A fixed plow that folds up one side wall of a corrugated tray as the blank is pulled down past it.

- Bolts to the outer side of a tray rail. Datum: the rail's inner face, at the height of its screws.
- The rail is 4.76 mm thick and ends 16 mm above the screws; the tray floor lies 22 mm below them. Two M5 threads are 44 mm apart.
- The wall, 51 to 165 mm high in 3 mm board, arrives flat. It must first be raised to a funnel, and end upright in the plane of the rail's inner face.
- Other plows leave 60 mm free to each side of the middle.
- In a jam it takes 345 N downward.
- Board rubs on it 20 times a minute, two shifts a day.
- 50 a year.

Cardboard slides down this face all day and would wear through paint, so I choose bare 304. One laser-cut strip, 70 mm wide and 6.35 mm thick, makes the whole plow in three bends.

The foot lies flat on the rail's outer side, with two 5.5 mm holes for the screws. Above the rail the strip comes inward, and 70 mm above the screws its face reaches the plane of the rail's inner face. That is where the wall is finally closed. From there it leans outward by 29 mm over the next 145 mm, which makes the funnel. A flatter lip at the top, out to 55 mm, catches the flat blank's flap.

If 345 N hangs on that lip, 47 mm out from the foot, the bending stress across the two screw holes, where 59 mm of the width is left, is 41 MPa (16,200 N mm / 396 mm³), far below the 205 MPa yield.

The part in CadQuery (millimetres):

```python
"""Side plow."""

import cadquery as cq

Z = cq.Vector(0, 0, 1)
BOTH = (-1, 1)
THIN = 4.76
PLATE = 6.35
CLEAR = {5: 5.5}
SIDE_PLOW_W = 70
SIDE_PLOW_BOLT = 22


def strip(path, t, width, plane):
    """Sheet bent along its middle line, with the brake's inside radius for that thickness."""
    inside = {THIN: 6, PLATE: 10}[t]
    points = [cq.Vector(*p) for p in path]
    ways = [(b - a).normalized() for a, b in zip(points, points[1:])]
    faces = {1: [], -1: []}
    bends = []
    for p, before, after in zip(points, [ways[0], *ways], [*ways, ways[-1]]):
        out = Z.cross(before + after) * (t / 2 / (1 + before.dot(after)))
        turn = before.cross(after).z
        for side, face in faces.items():
            q = p + out * side
            face.append((q.x, q.y))
            if abs(turn) > 1e-6:
                bends.append((q, inside + t * (turn * side < 0)))

    sketch = cq.Workplane(plane).polyline(faces[1] + faces[-1][::-1]).close()
    body = sketch.extrude(width / 2, both=True)
    for q, radius in bends:
        corner = sketch.plane.toWorldCoords((q.x, q.y)).toTuple()
        body = (
            body.edges(cq.selectors.ParallelDirSelector(sketch.plane.zDir))
            .edges(cq.selectors.NearestToPointSelector(corner))
            .fillet(radius)
        )
    return body


face, foot = PLATE / 2, THIN + PLATE / 2
plow = strip([(foot, -14), (foot, 26), (face, 70), (32, 215), (55, 230)], PLATE, SIDE_PLOW_W, "YZ")
bolts = (
    cq.Workplane("XZ")
    .pushPoints([(s * SIDE_PLOW_BOLT, 0) for s in BOTH])
    .circle(CLEAR[5] / 2)
    .extrude(30, both=True)
)

result = plow.cut(bolts)
```
